Loose keys and small screws slide off a tester's table when it moves. This strip closes the table's left edge, and a second one the right edge, so we need 300 a year.

The table is 420 mm square and 10 mm thick. Along each of these edges it has three M4 through threads, 5 mm in from the edge, at the middle and 125 mm to each side. Two strips 400 mm long close the front and rear edges and butt against yours, so yours may cover only the outer 10 mm. It must stop parts up to 8 mm high. Hands and fixtures knock against it, and no screw head may stand proud.

The neighbours leave a band 10 mm wide, and a square 10 × 10 mm bar fills it with 2 mm more height than the parts it has to stop. At 420 mm it runs the table's full length, so the corners close against the shorter strips.

I mill it from 6061, the metal of choice for a light bar that must take knocks and threads nothing itself. Three M4 counterbores, 7.5 mm across, leave 1.25 mm of wall on each side, which is the least I would accept. At 4.2 mm deep they put the 4 mm heads just under the surface. The 5.8 mm left below lets an M4×12 screw reach 6.2 mm into the table without coming through.

Hands knock against the bar, and freshly milled edges would be sharp enough to cut them, so every outside edge has a 0.2 mm chamfer. It narrows the wall beside the counterbores to 1.05 mm at the very top. I accept that, because the full 1.25 mm stands from 0.2 mm below the surface.

The part in build123d (millimetres):

```python
"""Long rim."""

from build123d import *

DOWN = (0, 0, -1)
CLEAR = {3: 3.4, 4: 4.5, 5: 5.5, 6: 6.6, 8: 9}
HEAD_ROOM = {3: 6, 4: 7.5, 5: 9.5, 6: 11}
EDGE_BREAK = 0.2  # chamfer where a hand meets a milled edge
TABLE_W = 420
RIM, RIM_SCREWS, RIM_SINK = 10, (-125, 0, 125), 4.2


def facing(points, way):
    """A place at each point, with its z axis along way."""
    return [Plane(origin=p, z_dir=way).location for p in points]


def about(width, middle=0):
    return middle - width / 2, middle + width / 2


def block(x, y, z, mode=Mode.ADD):
    with Locations((sum(x) / 2, sum(y) / 2, sum(z) / 2)):
        Box(abs(x[1] - x[0]), abs(y[1] - y[0]), abs(z[1] - z[0]), mode=mode)


def rod(points, way, d, length, mode=Mode.ADD):
    with Locations(*facing(points, way)):
        Cylinder(d / 2, length, align=(Align.CENTER, Align.CENTER, Align.MIN), mode=mode)


def drill(points, way, d, depth):
    rod(points, way, d, depth, Mode.SUBTRACT)


def counterbore(points, way, m, through, sink):
    drill(points, way, CLEAR[m], through)
    drill(points, way, HEAD_ROOM[m], sink)


length = TABLE_W

with BuildPart() as strip:
    block(about(length), about(RIM), (0, RIM))
    chamfer(strip.edges(), EDGE_BREAK)  # before the counterbores, so that only the outside edges are broken
    counterbore([(x, 0, RIM) for x in RIM_SCREWS], DOWN, 4, RIM, RIM_SINK)

result = strip.part
```
